One plain bearing is to serve three kinds of joint in a camera crawler's scissor lift, two of each:
- **Where two links cross:** 10 mm hole in a 5 mm link, 8 mm pin, 1.0 mm gap to the other link.
- **At the driven slider:** the same hole and pin size, 1.1 mm gap to the slider.
- **As a roller under the deck:** in a slot 10.2 mm wide in a 3 mm plate, on an 8 mm shoulder. The plate stands 1.0 mm off the link; the shoulder is 6.2 mm long from link to head.

Load is up to 1,200 N radially in the links. Motion is slow: up to 76 degrees in 28 s in the links, while the roller runs 85 mm along its slot, about 2.7 turns. There is water and grit, and grease only when a dealer remembers it. 1,440 a year.

The three joints differ little, so one flanged bush fits them all if its outside both presses into 10 mm and rolls in 10.2 mm. At 10.04 mm it does: 0.04 mm of grip in a link, 0.16 mm of play in the slot.

The flange is 15 mm across and 0.85 mm thick. It keeps the plates from rubbing and leaves 0.15 mm in the narrowest gap. With a 5 mm sleeve the bush is 5.85 mm long and turns freely on the 6.2 mm shoulder.

The bore is 8.1 mm, because pressing in closes it slightly. Pressure is 1,200 / (8 x 5) = 30 MPa, which phosphor bronze bears at this speed with little grease. Each is turned from rod and parted off in one chucking.

The model, in build123d:

```python
"""Link bush. Pressed into the links; two more are the rollers in the side plates' slots."""

import math
from build123d import *

LINK_T = 5
INNER_LINK_X = 38
OUTER_LINK_X = 44
PIVOT_D = 8
BUSH_D = 10
BUSH_FLANGE = 15
BUSH_PLAY = 0.1
BUSH_GRIP = 0.04
LINK_PLAY = 0.15


def outline(points, plane=Plane.XY):
    """A closed outline; a third number rounds that corner, or chamfers it if negative."""
    corners = []
    for before, point, after in zip(points[-1:] + points[:-1], points, points[1:] + points[:1]):
        p, size = Vector(*point[:2]), point[2] if len(point) > 2 else 0
        a, b = (Vector(*before[:2]) - p).normalized(), (Vector(*after[:2]) - p).normalized()
        half = math.radians(a.get_angle(b)) / 2
        if size > 0:
            corners.append([p + a * (size / math.tan(half)), p + (a + b).normalized() * (size / math.sin(half) - size), p + b * (size / math.tan(half))])
        else:
            corners.append([p - a * size, p - b * size] if size else [p])
    edges = []
    for corner, following in zip(corners, corners[1:] + corners[:1]):
        if len(corner) > 1:
            edges.append(Edge.make_three_point_arc(*corner) if len(corner) == 3 else Edge.make_line(*corner))
        if (following[0] - corner[-1]).length > 1e-6:
            edges.append(Edge.make_line(corner[-1], following[0]))
    return plane * Face(Wire(edges))


def section(points):
    """Half section (radius, height) of a piece that is turned about Z."""
    return outline(points, Plane.XZ)


flange = OUTER_LINK_X - INNER_LINK_X - LINK_T - LINK_PLAY
sleeve = LINK_T
outside = BUSH_D + BUSH_GRIP

with BuildPart() as ring:
    revolve(section([((PIVOT_D + BUSH_PLAY) / 2, -flange, -0.3), (BUSH_FLANGE / 2, -flange), (BUSH_FLANGE / 2, 0), (outside / 2, 0), (outside / 2, sleeve, -0.3), ((PIVOT_D + BUSH_PLAY) / 2, sleeve)]), Axis.Z)

result = ring.part
```
